Background: the upper deck of a small racing quadcopter ties four columns together, carries the rear rotor arm beneath it and locates a soft camera mount at its front edge. 500 a year.

Positions are from the middle of the columns, y rearward.
1. M4 screws at (±15, ±28). The front pair have button heads, 7.6 mm across, and stand on 6 mm standoffs. The rear pair are countersunk, with heads 8 mm across and 2.3 mm high, and may stand slightly proud.
2. A countersunk M3 screw at (0, 24.3) holds the middle of the arm.
3. The arm's two motors pull up 20 N each, 37 mm behind the rear columns.
4. A lens ring 18.6 mm across, tilted 55 degrees, has its centre at y = -39.8, level with the upper face. The plate must let it in from the front.
5. The foot of a soft fin, 5 to 8 mm wide, rests along the centre line from y = -28 to y = -3.
6. Keep it light and cheap; carbon-fibre sheet is not available.

The sheet is 2.5 mm phenolic laminate, routed in one setting with every countersink on the upper face.

A fully flush M4 head would need an 8.6 mm sink and leave 0.3 mm of bore. I stop at 7.5 mm: 0.85 mm of bore remains and the head stands 0.55 mm proud, which is allowed.

The front notch is 19.2 mm wide at its corners, so the 18.6 mm ring enters with 0.3 mm a side. Its 1.2 mm inside corners call for a small cutter.

Four windows, each 6.8 mm wide, take out about 1.5 g. Between them stays a 6 mm centre rib, which carries most of the fin's foot, with 5 mm rails outside. The cost is strength: the arm's moment is 40 x 37 = 1,480 N mm, and if all of it bent the 16 mm of plate beside the rear windows, the stress would be 89 MPa against about 100. The columns take a share, so a load test must settle it.

The part in FreeCAD (millimetres):

```python
"""Top plate."""

import FreeCAD as App
import Part
from FreeCAD import Vector
from math import cos, radians, sin, sqrt, tan

COLUMN_X, COLUMN_Y = 15, 28
KEEPER_Y = 24.3                             # centre screw, which keeps each arm on its plate
TOP_T = 2.5
M3_CLEAR, M4_CLEAR = 3.2, 4.2               # close holes: in a crash the shanks bear on them
M3_SINK, M4_SINK = 6.4, 7.5                 # 90 degree countersinks for DIN 7991 heads, within two thirds of the top plate
TOP_W, TOP_REAR_EAR_R, TOP_FRONT_EAR_R = 29.6, 5, 4.2
FLANK_R, FRONT_FLANK_R = 18, 6              # blends from the ears into the waist
BAY_Y, BAY_R = 28.2, 10                     # hollow between two ears
LAND_R, LAND_BLEND = 4.5, 3                 # land round the centre screw
HORN_X, HORN_ANGLE, HORN_R = 10.2, 33, 0.5
NOTCH_X, NOTCH_Y, NOTCH_R = 9.6, -32.9, 1.2
NOTCH_APEX_Y = -28.2                        # clears the lens
WINDOW_X, WINDOW_W, WINDOW_R = 6.4, 6.8, 2.2
WINDOW_SPANS = [(-23, -3.8), (0.4, 15)]
PLATE_CHAMFER = 0.4
SIDES = (-1, 1)
FRONT_COLUMNS = [(s * COLUMN_X, -COLUMN_Y) for s in SIDES]
REAR_COLUMNS = [(s * COLUMN_X, COLUMN_Y) for s in SIDES]
KEEPER = (0, KEEPER_Y)


def leg(hypotenuse, other):
    """The second leg of a right triangle."""
    return sqrt(hypotenuse ** 2 - other ** 2)


def toward(centre, radius, target):
    """The point of a circle that lies in the direction of the target."""
    return centre + (target - centre).normalize() * radius


def line(start, end):
    return Part.LineSegment(start, end).toShape()


def arc(start, end, centre):
    """The shorter arc between two points round a centre."""
    middle = toward(centre, (start - centre).Length, (start + end) * 0.5)
    return Part.Arc(start, middle, end).toShape()


def top_outline():
    """Ears and bay behind; in front two horns, with the notch for the lens ring between them."""
    waist = TOP_W / 2
    front_ear = Vector(COLUMN_X, -COLUMN_Y, 0)
    rear_ear = Vector(COLUMN_X, COLUMN_Y, 0)
    keeper = Vector(0, KEEPER_Y, 0)
    slope = radians(HORN_ANGLE)
    ear = front_ear + Vector(sin(slope), -cos(slope), 0) * TOP_FRONT_EAR_R
    horn = Vector(HORN_X, ear.y - (ear.x - HORN_X) * tan(slope), 0)
    notch = Vector(NOTCH_X, NOTCH_Y, 0)

    # Horn: rounded between its inner side and its front
    inner = (notch - horn).normalize()
    front = (ear - horn).normalize()
    horn_centre = horn + (inner + front) * (HORN_R / inner.cross(front).Length)
    horn_length = (horn_centre - horn).dot(inner)
    horn_inner = horn + inner * horn_length
    horn_front = horn + front * horn_length

    # Notch: its arc blends into the inner side of the horn
    rise = NOTCH_APEX_Y - NOTCH_Y
    ring_r = (NOTCH_X ** 2 + rise ** 2) / (2 * rise)
    ring = Vector(0, NOTCH_APEX_Y - ring_r, 0)
    offset = notch + Vector(-inner.y, inner.x, 0) * NOTCH_R
    along = (offset - ring).dot(inner)
    across = (offset - ring).cross(inner).Length
    shift = leg(ring_r - NOTCH_R, across) - along
    notch_centre = offset + inner * shift
    notch_side = notch + inner * shift
    notch_end = toward(ring, ring_r, notch_centre)

    # Centres of the blends along the waist and the bay
    x = waist + FRONT_FLANK_R
    front_flank = Vector(x, -COLUMN_Y + leg(TOP_FRONT_EAR_R + FRONT_FLANK_R, x - COLUMN_X), 0)
    x = waist + FLANK_R
    flank = Vector(x, COLUMN_Y - leg(TOP_REAR_EAR_R + FLANK_R, x - COLUMN_X), 0)
    y = BAY_Y + BAY_R
    bay = Vector(COLUMN_X - leg(TOP_REAR_EAR_R + BAY_R, y - COLUMN_Y), y, 0)
    y = BAY_Y + LAND_BLEND
    land = Vector(leg(LAND_R + LAND_BLEND, y - KEEPER_Y), y, 0)

    front_ear_end = toward(front_ear, TOP_FRONT_EAR_R, front_flank)
    waist_front = Vector(waist, front_flank.y, 0)
    waist_rear = Vector(waist, flank.y, 0)
    rear_ear_start = toward(rear_ear, TOP_REAR_EAR_R, flank)
    rear_ear_end = toward(rear_ear, TOP_REAR_EAR_R, bay)
    bay_outer = Vector(bay.x, BAY_Y, 0)
    bay_inner = Vector(land.x, BAY_Y, 0)
    land_end = toward(keeper, LAND_R, land)

    half = [
        arc(notch_end, notch_side, notch_centre),
        line(notch_side, horn_inner),
        arc(horn_inner, horn_front, horn_centre),
        line(horn_front, ear),
        arc(ear, front_ear_end, front_ear),
        arc(front_ear_end, waist_front, front_flank),
        line(waist_front, waist_rear),
        arc(waist_rear, rear_ear_start, flank),
        arc(rear_ear_start, rear_ear_end, rear_ear),
        arc(rear_ear_end, bay_outer, bay),
        line(bay_outer, bay_inner),
        arc(bay_inner, land_end, land),
    ]
    other_half = [e.mirror(Vector(0, 0, 0), Vector(1, 0, 0)) for e in reversed(half)]
    land_arc = arc(land_end, Vector(-land_end.x, land_end.y, 0), keeper)
    notch_arc = arc(Vector(-notch_end.x, notch_end.y, 0), notch_end, ring)
    return Part.Face(Part.Wire(half + [land_arc] + other_half + [notch_arc]))


def top_windows():
    windows = []
    for y0, y1 in WINDOW_SPANS:
        for s in SIDES:
            corner = Vector(s * WINDOW_X - WINDOW_W / 2, y0, 0)
            window = Part.makeBox(WINDOW_W, y1 - y0, TOP_T, corner)
            uprights = [e for e in window.Edges if e.BoundBox.ZLength > TOP_T / 2]
            windows.append(window.makeFillet(WINDOW_R, uprights))
    return windows


def hole(x, y, diameter):
    return Part.makeCylinder(diameter / 2, TOP_T, Vector(x, y, 0))


def counter_sink(x, y, diameter):
    """A 90 degree cone, as deep as its radius, open at the top of the plate."""
    return Part.makeCone(0, diameter / 2, diameter / 2, Vector(x, y, TOP_T - diameter / 2))


plate = top_outline().extrude(Vector(0, 0, TOP_T))
for window in top_windows():
    plate = plate.cut(window)
top_edges = [e for e in plate.Edges if e.CenterOfMass.z > TOP_T - 0.01]
plate = plate.makeChamfer(PLATE_CHAMFER, top_edges)

for x, y in FRONT_COLUMNS:
    plate = plate.cut(hole(x, y, M4_CLEAR))
for x, y in REAR_COLUMNS:
    plate = plate.cut(hole(x, y, M4_CLEAR)).cut(counter_sink(x, y, M4_SINK))
plate = plate.cut(hole(*KEEPER, M3_CLEAR)).cut(counter_sink(*KEEPER, M3_SINK))

result = plate
Part.show(result)
```
